A rack's depth is set by rails in two halves, and this half slides inside the other. Measure x inward from the rear upright's outer side, y forward from its mounting face, and z from the rail's mid-height. The other half is a channel, open toward +x, with its web's inner face at x = 7, its flanges 44 mm apart inside and their edges at x = 30. Both flanges have 7 mm holes for M6 screws every 25 mm at x = 20.5. This half is fixed for good to a bolting plate whose inner face is at x = 8, from y = 16 to 46, with a 12.7 mm nut standing out of it at y = 31, z = 0. A 2 mm weld bead runs beside the plate, from y = 46 to 48. The other half is as long as this one: its tip is at y = 50 with the mounting faces 750 mm apart, and at y = 500 with 1,200 mm. At 750 mm the nut of its own plate, also 12.7 mm, is at y = 719 and stands in to x = 10.5. A 10 mm foot stem rises at x = 28, y = 23. The root carries 120 N m in the vertical plane. 12,000 a year.

The closed rack sets the length. The other half's web runs in line with this half's plate, and at 750 mm its tip stops 2 mm short of the weld bead. This half is cut to the same length: its tip stops at y = 700, over 12 mm short of the other plate's nut, and the root starts at y = 16 with the plate: 684 mm, which leaves a 200 mm overlap at full depth.

The section is a channel 43 mm high in 2 mm S235, with 0.5 mm of play at each flange for folding scatter and paint, and 1 mm at the web. Each flange has three 8.7 mm holes for M6 clinch nuts, at y = 525, 600 and 675. That spacing is three steps of the other half's holes, so all three line up at every setting.

At the root the flanges taper by 12 mm over 30 mm, which clears the foot stem by 1.7 mm. A 14 mm hole in the web makes room for the plate's nut; bending there is only about 76 MPa. The tip's corners are chamfered 5 mm. The rail is turret punched, folded twice, welded to its plate and powder coated.

CAD program (OpenSCAD, mm):

```openscad
// Inner rail. Each flange has three holes.

$fn = 96;

T = 2;
R = 2;  // inside radius of the bends
BEND = R + T;  // what a bend takes of each leg
CLINCH_M6 = 8.7;
PLAY = 0.5;  // between nested flanges, for the folds' scatter and the coat
NEST = T + PLAY;
POST_SIDE = 50;
INNER_PLATE_T = 6;
PLATE_W = 30;
PLATE_Y = POST_SIDE - BEND - PLATE_W / 2;  // from the upright's face
NUT_ROOM = 14;  // hole in the rail's web, round the plate's nut
BEAD_ROOM = 4;  // beside a 2 mm fillet weld
// between the mounting faces
DEPTH = 1200;
DEPTH_MIN = 750;
DEPTH_STEP = 25;
// the flanges' edges, from the upright's side
RAIL_H = 48;
RAIL_EDGE = 30;
RAIL_ROOT = PLATE_Y - PLATE_W / 2;
RAIL_TIP = DEPTH_MIN - PLATE_Y - PLATE_W / 2 - BEAD_ROOM;  // halves short enough to close to 750, for servers' slides
RAIL_CHAMFER = 5;  // takes the points off the flanges
ROOT_TAPER = [12, 30];  // the flanges pass the foot's stem
RAIL_HOLE_X = 20.5;  // lock screws, from the upright's side
LOCK_PITCH = 3 * DEPTH_STEP;
LOCK_YS = [for (i = [-1, 0, 1]) DEPTH / 2 + i * LOCK_PITCH];

plate_t = INNER_PLATE_T;
height = RAIL_H - 2 * NEST;
hole_d = CLINCH_M6;
hole_ys = LOCK_YS;

web = T + plate_t;  // outer face of the web
length = RAIL_TIP - RAIL_ROOT;
eps = 0.01;

// rectangle from x0 to x1, rounded at x0
module bent(x0, x1, h, r) {
    hull() {
        for (s = [-1, 1])
            translate([x0 + r, s * (h / 2 - r)]) circle(r);
        translate([x0 + r, -h / 2]) square([x1 - x0 - r, h]);
    }
}

module section() {
    difference() {
        bent(web, RAIL_EDGE + eps, height, BEND);
        bent(web + T, RAIL_EDGE + 2 * eps, height - 2 * T, R);
    }
}

// the rail from above, with the flanges' chamfer and root taper
module outline() {
    polygon([
        [web - eps, RAIL_ROOT],
        [RAIL_EDGE - ROOT_TAPER[0], RAIL_ROOT],
        [RAIL_EDGE, RAIL_ROOT + ROOT_TAPER[1]],
        [RAIL_EDGE, RAIL_TIP - RAIL_CHAMFER],
        [RAIL_EDGE - RAIL_CHAMFER, RAIL_TIP],
        [web - eps, RAIL_TIP],
    ]);
}

module rail() {
    intersection() {
        translate([0, RAIL_TIP + eps, 0])
            rotate([90, 0, 0])
                linear_extrude(length + 2 * eps) section();
        linear_extrude(height + 2 * eps, center = true) outline();
    }
}

module lock_holes() {
    for (y = hole_ys)
        translate([RAIL_HOLE_X, y, 0])
            cylinder(d = hole_d, h = height + 2 * eps, center = true);
}

module nut_hole() {
    translate([web - eps, PLATE_Y, 0])
        rotate([0, 90, 0])
            cylinder(d = NUT_ROOM, h = T + 2 * eps);
}

difference() {
    rail();
    lock_holes();
    nut_hole();
}
```
